A racing quadcopter needs a cover over its circuit boards that also holds the upper ends of two camera plates. We need 2,000 a year, from a shop that routes sheet but takes no carbon- or glass-fibre laminate.

Positions are from the frame centre, x across and y rearward:

- Four standoffs, 5 mm across, at (±22.25, ±25.24), each with an M3 screw whose head is 5.7 mm across.
- Two camera plates, 2 mm thick, centred on x = ±15.25. Their tabs, 7 mm long and 2 mm deep, enter from inside, centred on y = −33.4.
- The camera pivots at y = −40, 17 mm below this plate. Its lens, up to 16 mm across, looks up by as much as 60 degrees and must not be blocked.
- An aerial stem up to 7 mm leaves upward, behind boards that end at y = 18.
- Propellers, 127 mm across, turn about (±69, ±92); stay 5 mm clear.
- It must be light and will meet the ground in crashes.

The plate ties four standoffs and two tabs together in one plane, so I rout it from 2 mm phenolic laminate, which matches the depth of the tabs.

An ear of 3 mm radius sits at each standoff and just covers the 5.7 mm screw head. It leaves only 1.4 mm of sheet round the 3.2 mm hole, which a crash test has to judge.

At the front, a straight edge at y = −45 would stand in the lens's way at full tilt. I cut a round bay of about 9.8 mm radius on the centre line, which leaves a horn on each side. Round-ended slots of 2.05 × 8.6 mm hold the tabs, with a 0.3 mm lead-in on the inner face. The sheet outside each slot is 1.5 mm wide, the other weak place.

The aerial hole is 8 mm, at y = 24, so it starts 2 mm behind the boards. The rear edge bows out to keep 3.5 mm behind it. Three windows save mass and leave ribs of at least 2 mm. The nearest propeller passes 10 mm away.

The model, in CadQuery:

```python
"""Top plate, upside down: its outer face lies on z = 0, and +Z points down into the frame."""

from math import cos, radians, sin, sqrt, tan
import cadquery as cq

PLATE_T = 2
CORNER_R = 1  # windows
STACK_PITCH = 30.5  # flight controller standard, M3 on a square
ARM_ANGLE = 35  # off the fore-and-aft line
STANDOFF_AT = 12.2  # along the arm
SCREW_HOLE_D = 3.2
CAMERA_BAY = 28.5  # full-size FPV camera standard, 28 to 28.5 wide
TAB_Y = -33.4
TAB_PLAY = 0.05  # over the measured sheet
TAB_SLOT_L, TAB_SLOT_W = 8.6, PLATE_T + TAB_PLAY  # a push fit: the tab's four corners bear in the round ends
TAB_LEAD = 0.3  # lead-in on the tabs and on the slots' inner mouths
EAR_R = 3
TOP_WAIST_R = 52  # from the rear ears to the front ears, its middle
TOP_BACK_R = 80  # the rear edge bows out round the aerial hole
CHEEK_ANGLE, CHEEK_SWEEP, CHEEK_R = 62, 52, 11  # the hollow ahead of each front ear
TEMPLE_L, HORN_KNEE_R = 4, 7
HORN_TIP, HORN_TIP_R = (9.8, -45.3), 0.8
LENS_BAY_Y = -34.7
SIDE_WINDOW = [(0.8, -26.8), (9.5, -18.5), (6.6, -9.4), (1.6, -18.1)]
MID_WINDOW_TIP_Y, MID_WINDOW_ANGLE = -17.2, 25
MID_WINDOW_BASE_Y = -4
AERIAL_HOLE_D, AERIAL_Y = 8, 24  # the video aerial's way out
ROOT = cq.Vector(STACK_PITCH / 2, STACK_PITCH / 2)
ALONG = cq.Vector(sin(radians(ARM_ANGLE)), cos(radians(ARM_ANGLE)))
CAMERA_PLATE_X = (CAMERA_BAY + PLATE_T) / 2
QUARTERS = [(1, 1), (-1, 1), (-1, -1), (1, -1)]


def on_arm(along):
    return ROOT + ALONG * along


def on_arms(along):
    """The same place on all four arms."""
    return [(sx * on_arm(along).x, sy * on_arm(along).y) for sx, sy in QUARTERS]


def both_sides(x, y):
    return [(x, y), (-x, y)]


def polar(radius, angle):
    return cq.Vector(radius * cos(radians(angle)), radius * sin(radians(angle)))


def arc_middle(center, start, end):
    """The middle of the shorter arc from start to end."""
    a, b = start - center, end - center
    return center + (a + b).normalized() * a.Length


def slot_mouth(x, y):
    """Selects the rim of a tab slot in the plate's inner face."""
    return cq.selectors.BoxSelector(
        (x - TAB_SLOT_W, y - TAB_SLOT_L / 2 - TAB_LEAD, PLATE_T - 0.1),
        (x + TAB_SLOT_W, y + TAB_SLOT_L / 2 + TAB_LEAD, PLATE_T + 0.1),
        boundingbox=True,
    )


def top_outline():
    """An ear at each standoff, a waist between them, and two horns that guard the lens."""
    ear = on_arm(STANDOFF_AT)
    front_ear = cq.Vector(ear.x, -ear.y)
    waist = cq.Vector(ear.x + sqrt((TOP_WAIST_R + EAR_R) ** 2 - ear.y**2), 0)
    flank = ear + (waist - ear).normalized() * EAR_R
    front_flank = cq.Vector(flank.x, -flank.y)
    cheek = front_ear + polar(EAR_R, -CHEEK_ANGLE)
    bow = cq.Vector(0, ear.y - sqrt((TOP_BACK_R - EAR_R) ** 2 - ear.x**2))
    back = bow + cq.Vector(0, TOP_BACK_R)
    nape = ear + (ear - bow).normalized() * EAR_R
    hollow = cheek + polar(CHEEK_R, -CHEEK_ANGLE)
    temple = hollow + polar(CHEEK_R, 180 - CHEEK_ANGLE + CHEEK_SWEEP)

    # the horn's knee, rounded
    down = polar(1, CHEEK_SWEEP - CHEEK_ANGLE - 90)
    knee = temple + down * TEMPLE_L
    tip = cq.Vector(*HORN_TIP)
    along = (tip - knee).normalized()
    inward = cq.Vector(along.y, -along.x)
    knee_cut = HORN_KNEE_R * tan(down.getAngle(along) / 2)
    knee_start, knee_end = knee - down * knee_cut, knee + along * knee_cut
    knee_center = knee_end + inward * HORN_KNEE_R

    # the horn's tip, rounded between its straight edge and the lens bay
    bay = cq.Vector(0, LENS_BAY_Y)
    bay_depth = bay.y - tip.y
    bay_r = (tip.x**2 + bay_depth**2) / (2 * bay_depth)
    lens = bay - cq.Vector(0, bay_r)
    reach = tip + inward * HORN_TIP_R - lens
    slide = reach.dot(along)
    tip_cut = slide + sqrt(slide**2 - reach.dot(reach) + (bay_r + HORN_TIP_R) ** 2)
    tip_start = tip - along * tip_cut
    tip_center = tip_start + inward * HORN_TIP_R
    tip_end = lens + (tip_center - lens).normalized() * bay_r

    # ends and arc middles by turns; None stands for a straight line
    side = [
        nape,
        arc_middle(ear, nape, flank),
        flank,
        arc_middle(waist, flank, front_flank),
        front_flank,
        arc_middle(front_ear, front_flank, cheek),
        cheek,
        arc_middle(hollow, cheek, temple),
        temple,
        None,
        knee_start,
        arc_middle(knee_center, knee_start, knee_end),
        knee_end,
        None,
        tip_start,
        arc_middle(tip_center, tip_start, tip_end),
        tip_end,
    ]
    other_side = [p and cq.Vector(-p.x, p.y) for p in reversed(side)]
    path = side + [bay] + other_side

    outline = cq.Workplane("XY").moveTo(nape.x, nape.y)
    for middle, end in zip(path[1::2], path[2::2]):
        if middle is None:
            outline = outline.lineTo(end.x, end.y)
        else:
            outline = outline.threePointArc((middle.x, middle.y), (end.x, end.y))
    return outline.threePointArc((back.x, back.y), (nape.x, nape.y)).close()


mid_half = (MID_WINDOW_BASE_Y - MID_WINDOW_TIP_Y) * tan(radians(MID_WINDOW_ANGLE))
windows = (
    cq.Workplane("XY")
    .polyline(SIDE_WINDOW)
    .close()
    .polyline([(-x, y) for x, y in SIDE_WINDOW])
    .close()
    .polyline([(0, MID_WINDOW_TIP_Y), *both_sides(mid_half, MID_WINDOW_BASE_Y)])
    .close()
    .extrude(PLATE_T)
    .edges("|Z")
    .fillet(CORNER_R)
)

plate = (
    top_outline()
    .extrude(PLATE_T)
    .cut(windows)
    .pushPoints(both_sides(CAMERA_PLATE_X, TAB_Y))
    .slot2D(TAB_SLOT_L, TAB_SLOT_W, 90)
    .cutBlind(PLATE_T)
    .edges(slot_mouth(CAMERA_PLATE_X, TAB_Y) + slot_mouth(-CAMERA_PLATE_X, TAB_Y))
    .chamfer(TAB_LEAD)
    .pushPoints(on_arms(STANDOFF_AT))
    .circle(SCREW_HOLE_D / 2)
    .cutBlind(PLATE_T)
    .pushPoints([(0, AERIAL_Y)])
    .circle(AERIAL_HOLE_D / 2)
    .cutBlind(PLATE_T)
)

result = plate
```
